- Carries a spinning-disc spray head under a drone's rotor and leads its supply down to it.
- Heights are from the arm's axis, z up; everything is centred on one vertical axis.
- Above: a mount with its flat underside at z = -60 and M3 threads at x = ±15, y = ±10. An 8 mm hose and a 3 mm lead come out of its middle.
- Below: the spray head's socket, 19.1 mm at its mouth (z = -144) and 18.7 mm at its floor (z = -158). Two M3 screws come in along y, from opposite sides, at z = -153. Hose and lead plug into the floor.
- Spray head: 0.24 kg, centre of mass near z = -190. At 36 m/s2 that is 9 N, or 1.1 N m at the mount if it acts sideways. Crops and hands knock it too.
- Constantly wet with pesticide; sunlight.
- Number: 2,000 a year.

Hose and lead together need 11 mm, so the passage is at least 13 mm and the rest is built round it. The calculated load is small: 1.1 N m on a tube of 24 x 18 mm gives about 1.2 MPa. Knocks and stiffness decide, so I take glass-filled nylon with walls of about 3 mm.

At the top is a plate of 54 x 36 mm with a skirt 16 mm high in all. The skirt stiffens it without a thick lump that would sink. The four screws go in from below, inside the skirt, and their heads clear the tube's foot by about 1 mm.

The tube narrows from 24 to 22.4 mm, then steps to a spigot of 19 to 18.6 mm that fits the tapered socket. These tapers are also the draft. The mould parts at the top face, and one core pin forms the whole passage.

The hole for the spray head's two screws lies across the pull. Drilling it at 3.1 mm is cheaper than a slide.

CAD program (build123d, mm):

```python
"""Stalk."""

from collections import namedtuple
from build123d import *

Bore = namedtuple("Bore", "at way d depth kind", defaults=["through"])  # kind: through, blind, ream, tap, blind tap
PITCH = {3: 0.5, 4: 0.7, 5: 0.8, 6: 1, 10: 1, 16: 1.5}  # M10 and M16 are fine
CLEAR = {3: 3.4, 4: 4.5, 5: 5.5, 6: 6.6}
BOTH = (1, -1)
DRAFT, LEAD_IN = 1, 0.5
HOSE_BUSH_BORE = 13
MOUNT_LOW = -60
STALK_SCREWS = [(a * 15, b * 10) for a in BOTH for b in BOTH]
STALK_BLOCK, STALK_WALL, STALK_D, STALK_TIP_D, STALK_WAIST = (54, 36, 16), 3, 24, 22.4, -138
STALK_SPIGOT_D = (19, 18.6)
STALK_END = -158
STALK_PIN_Z = -153


def outline(points):
    """A sketch through (x, y) or (x, y, corner radius)."""
    turn = sum(a[0] * b[1] - b[0] * a[1] for a, b in zip(points, [*points[1:], points[0]]))
    with BuildSketch() as shape:
        Polygon(*[p[:2] for p in points[::1 if turn > 0 else -1]], align=None)
        for x, y, radius in (p for p in points if len(p) > 2):
            fillet(shape.vertices().sort_by_distance((x, y, 0))[0], radius)
    return shape.sketch


def turn_z(profile, mode=Mode.ADD):
    """Revolves (radius, z) about the z axis."""
    revolve(Plane.XZ * outline(profile), Axis.Z, mode=mode)


def drill(bores):
    """Cuts holes; a blind one ends in the drill's point, three pitches under its thread."""
    cutters = []
    for at, way, d, depth, kind in bores:
        steps = [(0, -0.5), (d / 2, -0.5), (d / 2, depth)]
        if kind == "blind tap":
            d, floor = d - PITCH[d], depth + 3 * PITCH[d]
            steps += [(d / 2, depth), (d / 2, floor)]
        steps.append((0, steps[-1][1] + (0.3 * d if "blind" in kind else 0)))
        section = Face(Wire.make_polygon([(r, 0, z) for r, z in steps]))
        cutters.append(Plane(at, z_dir=way) * Solid.revolve(section, 360, Axis.Z))
    add(cutters, mode=Mode.SUBTRACT)


STALK_PIN = Bore((0, STALK_SPIGOT_D[0] / 2, STALK_PIN_Z), (0, -1, 0), 3.1, STALK_SPIGOT_D[0] + 1)
STALK_WAY = [(0, MOUNT_LOW), (STALK_D / 2 - STALK_WALL, MOUNT_LOW), (STALK_TIP_D / 2 - STALK_WALL, STALK_WAIST + 4), (HOSE_BUSH_BORE / 2 + 0.2, STALK_WAIST), (HOSE_BUSH_BORE / 2, STALK_END), (0, STALK_END)]


def stalk_blank():
    """A stiff tube under a hollow block, with a spigot for the atomiser."""
    long, wide, high = STALK_BLOCK
    under, (top_d, end_d) = MOUNT_LOW - STALK_WALL, STALK_SPIGOT_D
    with BuildPart() as part:
        with BuildSketch(Plane.XY.offset(MOUNT_LOW)):
            RectangleRounded(long, wide, 5)
        extrude(amount=-high, taper=DRAFT)
        with BuildSketch(Plane.XY.offset(under)):
            RectangleRounded(long - 2 * STALK_WALL, wide - 2 * STALK_WALL, 2.5)
        extrude(amount=-high, taper=-DRAFT, mode=Mode.SUBTRACT)
        turn_z([(0, under), (STALK_D / 2 + 2, under), (STALK_D / 2, under - 2), (STALK_TIP_D / 2, STALK_WAIST + 2), (top_d / 2, STALK_WAIST), (end_d / 2, STALK_END + LEAD_IN), (end_d / 2 - LEAD_IN, STALK_END), (0, STALK_END)])
        turn_z(STALK_WAY, Mode.SUBTRACT)
        with Locations([(*at, MOUNT_LOW - STALK_WALL / 2) for at in STALK_SCREWS]):
            Cylinder(CLEAR[3] / 2, STALK_WALL, mode=Mode.SUBTRACT)
    return part.part


with BuildPart() as part:
    add(stalk_blank())
    drill([STALK_PIN])

result = part.part
```
